A diving multirotor needs 20 of these a year to close its dry hull from below, at depths down to 10 m in fresh and salt water. It fits under a ring with a flat face, a 97 mm throat 4 mm deep, and eight M3 inserts on radius 57, the first at 22.5° from +x; into that throat reach four 8 mm posts, centred on radius 46.5 at 22.5° either side of ±x, and a 6 mm key at 90°, in to radius 45.5. Electronics up to 91 mm across their corners, but within 34 mm of the axis toward +x and 27 mm toward +y, hang 49 mm below the joint with leads round them, and two M10 fittings with 18 mm heads, 13 mm threads and 5 mm nuts, a relief valve on +x and a depth sensor on +y, must seal in its wall.

Two sealed fittings want flat seats and eight screws want corners, so the tub is an octagon, 114 mm across its flats and 58 mm high. It is printed in PA12 with stock; rim, pilot, groove and seats are then milled.

Pressure sets the floor: as a freely supported disc 5 mm thick it would see 1.24 × 0.1 × (54/5)² = 14 MPa, against about 48 MPa for the nylon. It would be too limp, though: so supported, and with a modulus of 1700 MPa, its middle would bow in 0.7 × 0.1 × 54⁴ / (1700 × 5³) = 2.8 mm, and the electronics hang only 2 mm above it. So the floor is 7 mm thick, which bows 1.0 mm and sees 7 MPa. The screws' heads are sunk 2 mm into it, so that the thicker floor needs no longer screws. The walls are 3 mm thick, and 4.5 mm at the fittings. Long screws run up from below through a 10 mm column in each corner, outside the seal.

A 2.5 mm cord lies in a groove 2 mm deep, squeezed 20%. The 96.2 mm pilot centres the tub in the throat, and its gaps for the posts and the key fit one way round only. The 93 mm mouth passes the electronics.

CAD program (CadQuery, mm):

```python
"""Tub. Its screws' heads bear on z = 0, 2 above its underside, and its joint with the band, the ring above it, is on z = 56."""

import math
import cadquery as cq

TUB_H = 56
M3_LOOSE = 3.6
LEAD_IN = 0.5
PRINT_STRAY = 0.3  # of a face that stays as printed
HULL_CORD = 2.5
HULL_GROOVE_W, HULL_GROOVE_DEPTH = 3.2, 2
TUB_SEAL_ID = 101
WALL = 3
PORT_D = 10.2
PORT_PAD_D = 20
POST_D = 8
POST_ANGLES = [22.5, 157.5, 202.5, 337.5]
THROAT_KEY_W = 6
THROAT_KEY_ANGLE = 90
TUB_AF, TUB_CORNER = 114, 12
TUB_FLOOR, TUB_FLANGE_T = 5, 5  # the floor counts from the seats of the screws' heads
TUB_CBORE_D, TUB_CBORE_DEPTH = 6.5, 2  # for the heads; the floor goes on down round them, 7 thick in all, so that it bows clear of the electronics
TUB_MOUTH_D, TUB_PILOT_D, TUB_PILOT_H = 93, 96.2, 4  # the pilot is milled, and its play takes up the stray of the band's throat
TUB_SCREWS, TUB_SCREW_R, TUB_SCREW_ANGLE = 8, 57, 22.5
COLUMN_D = 10  # round each screw; it stands out of the corner as a rib
TUB_PORT_Z, TUB_PORT_ANGLES = 26, (0, 90)
TUB_PORT_PAD = 1.5


def level(z):
    """Workplane at height z."""
    return cq.Workplane("XY", origin=(0, 0, z))


def outward(r, z, angle):
    """Workplane on the hull at radius r and height z, with its z pointing outward and its x up."""
    x, y = math.cos(math.radians(angle)), math.sin(math.radians(angle))
    return cq.Workplane(cq.Plane(origin=(r * x, r * y, z), xDir=(0, 0, 1), normal=(x, y, 0)))


def posts(r):
    """Places at radius r on the lines of the band's four posts, each with its x pointing outward."""
    return [cq.Location((0, 0, 0), (0, 0, 1), angle) * cq.Location((r, 0, 0)) for angle in POST_ANGLES]


def octagon(across_flats, z, height):
    """Prism with a corner at each screw, from z upward."""
    r = across_flats / 2 / math.cos(math.pi / TUB_SCREWS)
    angles = [math.radians(TUB_SCREW_ANGLE + 360 * k / TUB_SCREWS) for k in range(TUB_SCREWS)]
    return level(z).polyline([(r * math.cos(a), r * math.sin(a)) for a in angles]).close().extrude(height)


columns = (
    level(-TUB_CBORE_DEPTH)
    .polarArray(TUB_SCREW_R, TUB_SCREW_ANGLE, 360, TUB_SCREWS)
    .circle(COLUMN_D / 2)
    .extrude(TUB_H + TUB_CBORE_DEPTH)
)
tub = (
    octagon(TUB_AF, -TUB_CBORE_DEPTH, TUB_H + TUB_CBORE_DEPTH)
    .edges("|Z")
    .fillet(TUB_CORNER)
    .faces("<Z")
    .edges()
    .chamfer(0.8)
    .union(columns)
)

# the room, with a screw column in each corner
room = (
    octagon(TUB_AF - 2 * WALL, TUB_FLOOR, TUB_H - TUB_FLOOR - TUB_FLANGE_T)
    .cut(columns)
    .edges("|Z")
    .fillet(1)
)
tub = tub.cut(room)

# Pilot in the band's throat; its gaps take the posts and the key one way round only
pilot, top, play = TUB_PILOT_D / 2, TUB_H + TUB_PILOT_H, 4 * PRINT_STRAY
post_gaps = level(TUB_H).pushPoints(posts(pilot)).rect(POST_D, POST_D + play).extrude(TUB_PILOT_H)
key_gap = (
    level(TUB_H)
    .polarArray(pilot, THROAT_KEY_ANGLE, 360, 1)
    .rect(POST_D, THROAT_KEY_W + play)
    .extrude(TUB_PILOT_H)
)
tub = tub.union(
    level(TUB_H)
    .circle(pilot)
    .extrude(TUB_PILOT_H)
    .faces(">Z")
    .edges()
    .chamfer(2 * LEAD_IN)
    .cut(post_gaps)
    .cut(key_gap)
)

# Mouth, seal groove, and the screw holes, which are drilled like those of the band's inserts
tub = tub.cut(level(top).circle(TUB_MOUTH_D / 2).extrude(-(TUB_PILOT_H + TUB_FLANGE_T)))
tub = (
    tub.copyWorkplane(cq.Workplane("YX", origin=(0, 0, -TUB_CBORE_DEPTH)))
    .polarArray(TUB_SCREW_R, TUB_SCREW_ANGLE, 360, TUB_SCREWS)
    .cboreHole(M3_LOOSE, TUB_CBORE_D, TUB_CBORE_DEPTH)  # counterbores for the screws' heads
)
tub = tub.cut(
    level(TUB_H)
    .circle((TUB_SEAL_ID + HULL_CORD + HULL_GROOVE_W) / 2)
    .circle((TUB_SEAL_ID + HULL_CORD - HULL_GROOVE_W) / 2)
    .extrude(-HULL_GROOVE_DEPTH)
)

# Seats for the relief valve and the depth sensor
for angle in TUB_PORT_ANGLES:
    pad = outward(TUB_AF / 2, TUB_PORT_Z, angle).circle(PORT_PAD_D / 2).extrude(-(WALL + TUB_PORT_PAD))
    tub = (
        tub.union(pad)
        .copyWorkplane(outward(TUB_AF / 2, TUB_PORT_Z, angle))
        .cskHole(PORT_D, PORT_D + 0.6, 90, depth=WALL + TUB_PORT_PAD)
    )

result = tub
```
